Between a drone's flat upper deck and its plastic head cover, a gap of 2 mm has to be closed against rain, spray mist and dust. From the aircraft's centre, with y forward, the cover's 2.5 mm rim runs straight across at y = −34, along both sides at x = ±79, ±93, ±99, ±99 and ±95 for y = −8, 36, 80, 126 and 182, and is closed by a cross wall at y = 200; the deck's opening, which must stay free, lies within x ±82, y 29 to 192. The cover stands on four round feet, 7 mm across, at x = ±50, y = −42 and x = ±102, y = 170; these set the gap, and must rest on the bare deck. The cover is lifted off for service many times, the seal stays on the deck, and 8,000 are needed a year.

A light plastic cover on four screws can't press hard, so the seal must be soft. Closed-cell EPDM foam gives at a low force, soaks up no water and withstands weather. At 3 mm thick it is squeezed by a third in the 2 mm gap, which also takes up a slightly bowed rim.

It is one closed ring, cut from sheet on a steel-rule die, so there is no joint to leak. The band follows the rim in straight runs. Along the sides it reaches 2.8 mm outside the rim's outer face and 6 mm inside it, which allows for a cover that sits a little off. At the front it passes under the cross wall, between y = 196 and 204, and so clears the deck's opening by 4 mm.

A plain outer edge runs up to 0.2 mm into the two feet at y = 170, and foam caught under them holds the cover up. So the edge has a notch of 4.5 mm radius about the centre of each of these two feet, which leaves them 1 mm free and still covers the rim, with 1.6 mm to spare outside it.

The model, in OpenSCAD:

```openscad
// Cover seal.

$fn = 96;

COVER_ROWS = [[-44, 64], [-8, 79], [36, 93], [80, 99], [126, 99], [182, 95], [240, 84], [296, 66]];  // y, half base
COVER_Y = [-34, 286];
COVER_WALL_Y = 200;
COVER_SEAL_T = 3;
COVER_SCREWS = [[50, -42], [102, 170]];  // through the middles of the cover's feet
FOOT_NOTCH_D = 9;  // leaves the feet, 7 across, 1 free all round
eps = 0.01;

rear = COVER_Y[0];
front = COVER_WALL_Y;
rim = [for (row = COVER_ROWS) if (rear < row[0] && row[0] < front) [row[1], row[0]]];

function grown(points, grow) = [for (p = points) [p[0] + grow, p[1]]];

// Centre of the rounding at an end corner (x, y, radius), between the straight end and the side towards next.
function corner_centre(corner, next) =
    let (
        d = [next[0] - corner[0], next[1] - corner[1]],
        half = (180 - atan2(abs(d[1]), d[0])) / 2
    )
    [corner[0] - corner[2] / tan(half), corner[1] + sign(d[1]) * corner[2]];

// A convex outline, symmetrical about x = 0, with rounded corners at its rear and front ends.
module outline(rear_corner, side, front_corner) {
    hull()
        for (m = [0, 1])
            mirror([m, 0]) {
                polygon(side);
                translate(corner_centre(rear_corner, side[0]))
                    circle(r = rear_corner[2]);
                translate(corner_centre(front_corner, side[len(side) - 1]))
                    circle(r = front_corner[2]);
            }
}

module cover_seal_blank() {
    difference() {
        outline([70, rear - 3, 3], grown(rim, 2.8), [95, front + 4, 3]);
        outline([64, rear + 6, 2], grown(rim, -6), [86, front - 4, 2]);
    }
}

difference() {
    linear_extrude(COVER_SEAL_T)
        cover_seal_blank();

    // keep the outer edge out from under the two front feet
    for (side = [-1, 1])
        translate([side * COVER_SCREWS[1][0], COVER_SCREWS[1][1], -eps])
            cylinder(d = FOOT_NOTCH_D, h = COVER_SEAL_T + 2 * eps);
}
```
